Task: the front wall of a chuck's air cylinder, keeping 0.8 MPa from the open space ahead of it. The back of its rim is zero.

It sits in a 146 mm bore. Behind it, a shoulder with a 140 mm opening lies at -0.2 mm. Ahead, a ring from 81 to 144 mm diameter, with six 24 mm holes on a 114 mm circle, supports it at 8.5 mm. A moving wedge comes as near as 9 mm.

A 31.75 mm piston rod slides 10.5 mm through the middle; the rod is guided elsewhere and must not rub. At the end of its forward stroke the piston's rim, 139.75 mm across, stops against this part with up to 11.9 kN. Air then enters through the piston, 19.5 mm from the centre, and must spread over its face. The rod's root has a 1.5 mm fillet. The O-rings are 141 x 3 mm round the rim and 31.5 x 2.65 mm on the rod. We build 1,000 a year.

The supporting ring carries most of this wall, and the widest free span is the part inside 81 mm. Air puts 0.8 x π/4 x (81² - 32²) = 3.5 kN on it, and plain C45 is enough.

It is a turned disc 8.5 mm thick, with 0.2 mm of play between its neighbours. A dish 126 mm across and 1.5 mm deep in the back lets air spread ahead of the stopped piston and clears the rod's fillet. The rim left outside it is the piston's stop.

The web is 7 mm thick. The rod's O-ring groove is 3.6 mm wide and leaves 1.7 mm on each side. Another groove round the rim seals the 146 mm bore. Rim, bore and both grooves are turned in one holding, so the two seals are concentric. The bore is 32 mm, 0.25 mm over the rod, so only the O-ring touches it.

CAD program (OpenSCAD, mm):

```openscad
// Partition. The cylinder's front wall.

$fn = 360;

EDGE = 0.5;  // edge breaks and lead-ins
PARTITION_GROOVE = [141.3, 4];
ROD_GROOVE = [36.1, 3.6];
SEAT_D = 146;  // the bore that this part sits in
ROD_D = 32;
PARTITION_T = 8.5;
PARTITION_PLAY = 0.1;
DISH_D = 126;
PARTITION_DISH = 1.5;  // lets the air ahead of the piston
PARTITION_RING_Z = PARTITION_T / 2;
ROD_RING_Z = (PARTITION_T + PARTITION_DISH) / 2;

// The section of an O-ring groove, centred on z, that opens to the diameter open_to.
module ring_groove(groove, z, open_to) {
    d = groove[0];
    width = groove[1];
    translate([min(d, open_to) / 2, z - width / 2])
        square([abs(open_to - d) / 2, width]);
}

// The outline as (r, z): the inside from the front, then the outside from the back.
module partition_profile() {
    rim = (SEAT_D - PARTITION_PLAY) / 2;
    rod = ROD_D / 2;
    dish = DISH_D / 2;
    polygon([
        // inside
        [rod + EDGE, PARTITION_T],
        [rod, PARTITION_T - EDGE],
        [rod, PARTITION_DISH + EDGE],
        [rod + EDGE, PARTITION_DISH],
        [dish, PARTITION_DISH],
        [dish + PARTITION_DISH, 0],
        // outside
        [rim - EDGE, 0],
        [rim, EDGE],
        [rim, PARTITION_T - EDGE],
        [rim - EDGE, PARTITION_T]
    ]);
}

module partition() {
    rotate_extrude()
        difference() {
            partition_profile();
            ring_groove(PARTITION_GROOVE, PARTITION_RING_Z, SEAT_D);
            ring_groove(ROD_GROOVE, ROD_RING_Z, ROD_D - 1);
        }
}

partition();
```
